A satellite's 19 V, 19 Ah battery has bare, live posts on top. This part keeps tools and fingers off them during ground work. One is needed.

Datum: centre of the battery, x along the cell rows, z up from its base.

- It rests on two end plates whose tops lie at z = 188, from x = 93.6 to 105.6 on each side, 184 mm long in y.
- Tapped M4 holes: x = ±99.6, y = ±70.
- M6 lifting eyes at x = ±99.6, y = ±30 must go in with the part fitted; keep 7 mm clear around their centres.
- Leads of up to 5 mm rise at (-81.9, ±16.2) and (11.7, 38.2).
- The cells end at z = 160 and y = ±76.4. Above them the long sides are open from one end plate to the other.
- The posts, 8 mm across, stand at y = ±16.2 and ±60.2 and end at z = 172. Bare copper straps, 3 mm thick, arch above them from cell to cell. A 30 N push at the centre must touch neither.
- Vacuum; 15 g at launch.

The part lies over live metal, so it must insulate by itself: a coating could be scratched through. Phenolic laminate does that, and flat sheet can be drilled, routed and bonded without tooling.

The outline, 211.2 × 184 mm, ends flush with the end plates. At 2 mm thick and about 8 GPa, a 30 N push over the 187 mm span bends the sheet alone by roughly 4 mm, and less with strips bonded under its long edges. The posts are 16 mm below, which leaves at least 12 mm; the straps must therefore rise no more than 10 mm above the posts.

Four 4.5 mm holes take the M4 screws. Three 10 mm holes pass the leads with room for their insulation. At each lifting eye the edge is notched, 16 mm wide and 14 deep. A round hole would break through the edge, which is only 6 mm from the eye's centre. The eyes go in without unscrewing the cover.

A flat sheet alone guards the posts only from above. It leaves both long sides open, 28 mm high, and a finger or a spanner reaches live posts 28 mm in from the edge. So a strip of the same laminate is bonded under each long edge, 186 mm long, 38 high and 4 thick, with its inner face at y = ±78. The strips reach 10 mm below the cells' tops. They clear the cells by 1.6 mm, and each end plate by 0.6 mm.

The model, in OpenSCAD:

```openscad
// Battery cover. z = 0 is the sheet's underside, which lies 188 mm above the battery's base.

$fn = 96;

CLEAR_M4 = 4.5;  // clearance hole, ISO 273 medium
CABLE_HOLE = 10;
BATTERY_CELL = [23.4, 76.4, 160];
CELL_COLUMNS = 8;
CELL_POST = [8, 12, 22];
END_T = 12;
END_W = 184;
END_LIFT = 30;
END_COVER = 70;
BATTERY_COVER_T = 2;
COVER_STRIP = [186, 4, 38];  // length, thickness, height
COVER_STRIP_IN = 78;  // y of a strip's inner face

STACK_L = CELL_COLUMNS * BATTERY_CELL[0];
BATTERY_POLES = [for (s = [1, -1]) [(BATTERY_CELL[0] - STACK_L) / 2, s * (BATTERY_CELL[1] / 2 - CELL_POST[2])]];  // minus, plus
BATTERY_COVER_SCREWS = corners(STACK_L + END_T, 2 * END_COVER);
THERMISTOR_AT = [BATTERY_CELL[0] / 2, BATTERY_CELL[1] / 2];

eps = 0.01;

function corners(w, h) = [for (x = [-1, 1], y = [-1, 1]) [x * w / 2, y * h / 2]];

module holes(d, at) {
    for (p = at)
        translate(p) circle(d = d);
}

module rounded(w, h, r) {
    offset(r = r) square([w - 2 * r, h - 2 * r], center = true);
}

module sheet() {
    linear_extrude(BATTERY_COVER_T)
        difference() {
            rounded(STACK_L + 2 * END_T, END_W, 4);
            holes(CLEAR_M4, BATTERY_COVER_SCREWS);
            holes(CABLE_HOLE, concat(BATTERY_POLES, [THERMISTOR_AT]));
            for (p = corners(STACK_L + 2 * END_T, 2 * END_LIFT))
                translate(p) rounded(2 * END_T + 4, END_T + 4, 4);
        }
}

// bonded on, they close the long sides
module strips() {
    for (s = [-1, 1])
        translate([-COVER_STRIP[0] / 2, s * (COVER_STRIP_IN + COVER_STRIP[1] / 2) - COVER_STRIP[1] / 2, -COVER_STRIP[2]])
            cube(COVER_STRIP + [0, 0, eps]);
}

union() {
    sheet();
    strips();
}
```
